A servo motor's rotor has glued magnets round a steel core. At each end of the core it needs a part that backs the magnets and gives the balancing machine material to drill away.

- Yearly need: 6,000, two in each motor.
- Shaft: steel, 50.07 mm in diameter at both places. Behind the core this seat runs on for 6 mm, the last 1 mm of it chamfered. In front, the part lies between the core and a 58 mm shaft collar.
- Core: 100 mm in diameter. The magnets on it reach 108 mm, and north and south poles alternate round their end faces.
- The finished rotor is slid through a 110 mm stator bore.
- It turns at up to 2,000 rpm in both directions, about 90 K above room temperature, and must not shift on the shaft.

The disc touches the ends of north and south magnets at once. Ordinary steel would bridge them and short part of their flux, so it is stainless 304, which is practically non-magnetic. It is laser cut from 5 mm plate with stock on bore and rim, which are then turned true to each other.

The bore is 50 mm, a press fit 0.07 mm tight. Stainless grows more than the carbon steel of a shaft, but over 90 K that is only 5×10⁻⁶ × 50 × 90 = 0.02 mm, so it stays tight.

At 107 mm outside, it covers 3.5 of the magnets' 4 mm and stays inside their outline, with 1.5 mm all round to the stator bore.

The 5 mm thickness uses the full-diameter part of the rear seat. It also leaves depth for balancing: an 8 mm hole 3 mm deep removes π × 4² × 3 × 0.0079 = 1.2 g.

The part in FreeCAD (millimetres):

```python
"""Balancing disc. Backs the ends of the magnets, and is drilled to balance the rotor"""

import FreeCAD as App
import Part
from FreeCAD import Vector

ROTOR_BORE = 50
DISC_D, DISC_T = 107, 5


def tube(bore, outside, length):
    return Part.makeCylinder(outside / 2, length).cut(Part.makeCylinder(bore / 2, length))


bore = ROTOR_BORE
outside = DISC_D
thick = DISC_T

ring = tube(bore, outside, thick)

result = ring
Part.show(result)
```
